The upper link of a camera arm swings on a shoulder axis. This part holds the block that ends the swing, shields the track that the block runs in, and receives a locking pin. The origin is the shoulder axis, at the link's flat side; X runs along the link toward the elbow, Z into the link, and angles count from X toward Y.

- It sits on the link's flat side, 110 mm high, with M6 threaded inserts at (±56, ±38) mm.
- A bearing flange 96 mm across stands out of that side, round the axis.
- The block takes two M8 screws, at (63.2, ±10) mm.
- The track and its buffers reach from 49 to 79 mm radius.
- The fixed sprocket's face is 10.5 mm from the link. Screw heads stand out of it from 86 mm radius outward.
- The 10 mm pin sits at 68 mm radius and must enter at 105 degrees from X. Its sleeve, 20 mm across, stands 1.5 mm out of the sprocket's face.
- A 250 N pull at the end of the 980 mm link puts 3.8 kN on the block.
- One per arm, 30 a year.

The gap of 10.5 mm calls for something flat, and 3.8 kN on two threads calls for steel. So it is an 8 mm disc of S235, laser-cut, then drilled, countersunk and tapped. It leaves 2.5 mm to the sprocket and 1 mm to the pin's sleeve, so the disc can't be made thicker without losing that last gap.

The outside is 168 mm across. That laps the track by 5 mm and stays 2 mm inside the sprocket's screw heads. The bore is 96.6 mm, which clears the bearing flange, so the screws alone place the ring.

Four M6 countersunk screws hold it, since raised heads would take up the gap. Each takes a quarter of the push, 0.96 kN, and a share of the 245 N m moment, 245/(4 × 0.068) = 0.9 kN: at most 1.9 kN together. If the block slips, its two M8 screws see 58 MPa of shear.

The pin's hole is 10.2 mm. It lies 66 mm to the side of X, beyond the link's edge, so the pin can pass right through.

The part in OpenSCAD (millimetres):

```openscad
// Stop ring. Carries the upper arm's stop block, covers its track, and has the hole for the shoulder's lock.

$fn = 192;
eps = 0.01;

UPPER_LOADING = 75;
CLEARANCE = [[4, 4.5], [5, 5.5], [6, 6.6], [8, 9], [10, 11], [12, 13.5], [16, 17.5]];
SUNK_HEAD = 2.24;
HUB_FLANGE_D = 96;
STOP_R = 64;
STOP_PITCH = 20;
STOP_PLATE = 8;
STOP_RING_D = 168;
STOP_RING_SCREWS = [56, 38];
PLUNGER_HOLE = 10.2;
SHOULDER_LOCK_R = 68;

function polar(r, angle) = [r * cos(angle), r * sin(angle)];

module from_behind(points, z) {
    for (p = points)
        translate([p[0], p[1], z]) rotate([180, 0, 0]) children();
}

module drilled(d, depth) {
    translate([0, 0, -depth - eps]) cylinder(h = depth + 2 * eps, d = d);
}

module countersunk(d, depth) {
    sink = (SUNK_HEAD - 1) * d / 2;
    drilled(lookup(d, CLEARANCE), depth);
    translate([0, 0, -sink])
        cylinder(h = sink + eps, r1 = d / 2, r2 = SUNK_HEAD * d / 2 + eps);
}

STOP_HALF = asin(STOP_PITCH / 2 / STOP_R);
STOP_BOLTS = [for (side = [1, -1]) polar(STOP_R, side * STOP_HALF)];
STOP_RING_BOLTS = [for (along = [1, -1], across = [1, -1])
    [along * STOP_RING_SCREWS[0], across * STOP_RING_SCREWS[1]]];

module ring() {
    difference() {
        translate([0, 0, -STOP_PLATE]) cylinder(h = STOP_PLATE, d = STOP_RING_D);
        drilled(HUB_FLANGE_D + 0.6, STOP_PLATE);
        from_behind(STOP_RING_BOLTS, -STOP_PLATE) countersunk(6, STOP_PLATE);
        for (p = STOP_BOLTS)
            translate(p) drilled(8, STOP_PLATE);
        translate(polar(SHOULDER_LOCK_R, 180 - UPPER_LOADING))
            drilled(PLUNGER_HOLE, STOP_PLATE);
    }
}

ring();
```
